Timber bearers under a load must not slide off the end of a flat cart. We want a raised edge on top of the deck's border, across each end and round both corners. The cart is 2000 mm wide and its corners have an outer radius of 50 mm; the edge has to lie flush with that outline. Straight strips along the sides, cut from whatever section you choose, meet it 200 mm from the end face. Bearers are 100 mm high, so stay well below that. Allow for a bearer pushing outward with 5 kN over a 500 mm length. People brush past it. Two a cart make 200 a year.

A single flat bar bent round both corners leaves no joint at the corner, where knocks land. The joints to the side strips fall on straight runs, 150 mm past each bend, where they are easy to line up and weld.

The bar is S355, 40 × 6 mm. If the bearer pushes at its upper edge, the moment at the foot is 5 kN × 40 mm = 200 N m over 500 mm of length, which gives 67 MPa. At 40 mm it catches a bearer and stays 60 mm below the load.

The bend's middle line has a radius of 47 mm, so the outer face follows the 50 mm corner. The outer fibre stretches by 3 / 47 = 6%, which this steel takes cold. The bar's edges are rounded by 1 mm for hands. To a loaded sling, which is several millimetres thick, that is still a sharp edge: put an edge protector wherever one bears on the bar.

CAD program (CadQuery, mm):

```python
"""End rim. A flat bar bent round both corners; the origin lies between the corners' centres, at half height."""

import cadquery as cq

WIDTH = 2000
CORNER_R = 50
BAND_W = 50
RIM_H, RIM_T, RIM_LEG, RIM_EDGE = 40, 6, 150, 1
SIDE_X = WIDTH / 2
INNER_X = SIDE_X - BAND_W
LEFT = (1, 0, 0)
REAR = (0, 1, 0)

r = CORNER_R - RIM_T / 2
path = (
    cq.Workplane("XY")
    .moveTo(INNER_X + r, -RIM_LEG)
    .lineTo(INNER_X + r, 0)
    .tangentArcPoint((INNER_X, r), relative=False)
    .lineTo(-INNER_X, r)
    .tangentArcPoint((-INNER_X - r, 0), relative=False)
    .lineTo(-INNER_X - r, -RIM_LEG)
    .wire()
)
profile = cq.Sketch().rect(RIM_T, RIM_H).vertices().fillet(RIM_EDGE).reset()
rim = (
    cq.Workplane(cq.Plane(origin=(INNER_X + r, -RIM_LEG, 0), xDir=LEFT, normal=REAR))
    .placeSketch(profile)
    .sweep(path)
)

result = rim
```
